This pin holds a drone's folding arm to its body and lets the arm turn on it; there are four hinges in each aircraft, so 400,000 a year. Measured from the arm's outer face, the arm has a 2.6 mm bore down to 1.4 mm in the front hinges and 1.2 mm in the rear ones, a spring and a sliding cam of 2.6 mm bore follow, and the fixed cam and body have a 2.55 mm hole from 8 mm in the front hinges and 7.8 mm in the rear ones to 13.3 mm, where a DIN 6799 clip of size 1.9, 0.5 mm thick, must sit; above the arm's face the front hinges have a round socket of 4.5 mm. The spring pulls along the pin with up to 32 N, and a landing pushes the arm's bore sideways with 49 N where the socket supports the pin, or with 23 N in the rear hinges, where nothing does, at -10 to 40 °C.

The worst case is a rear hinge, where the pin stands out of its hole like a post. There 23 N × 7.2 mm on a 2.5 mm shank gives about 110 MPa, which is little for hardened 420 stainless. The hardness is for wear, since cam and arm turn or slide on the shank.

A headed pin wastes no bar at 400,000 a year. The head is 4.4 mm across and 1.4 mm high, a close fit in the socket, so it can carry side load there.

Only the clip's groove is turned. It starts 13.3 mm under the head and is 0.55 mm wide and 1.9 mm in diameter. The spring's pull gives 32 / 2.84 = 11 MPa in it. The shank runs on for 0.75 mm past the groove to back up the clip, and its end is chamfered to find the holes.

The part in CadQuery (millimetres):

```python
"""Hinge pin. Its head bears at z = 0; the groove takes a DIN 6799 clip of size 1.9."""

import cadquery as cq

PIN_D = 2.5
PIN_HEAD = 4.4
PIN_HEAD_T = 1.4
PIN_GRIP = 13.3
PIN_GROOVE = 1.9
PIN_GROOVE_W = 0.55

PIN_END = PIN_GRIP + 1.3

groove = (
    cq.Workplane("XY", origin=(0, 0, -PIN_GRIP - PIN_GROOVE_W))
    .circle((PIN_D + 1) / 2)
    .circle(PIN_GROOVE / 2)
    .extrude(PIN_GROOVE_W)
)

result = (
    cq.Workplane("XY")
    .circle(PIN_HEAD / 2)
    .extrude(PIN_HEAD_T)
    .faces(">Z")
    .edges()
    .chamfer(0.3)
    .union(cq.Workplane("XY").circle(PIN_D / 2).extrude(-PIN_END))
    .faces("<Z")
    .edges()
    .chamfer(0.3)
    .cut(groove)
)
```
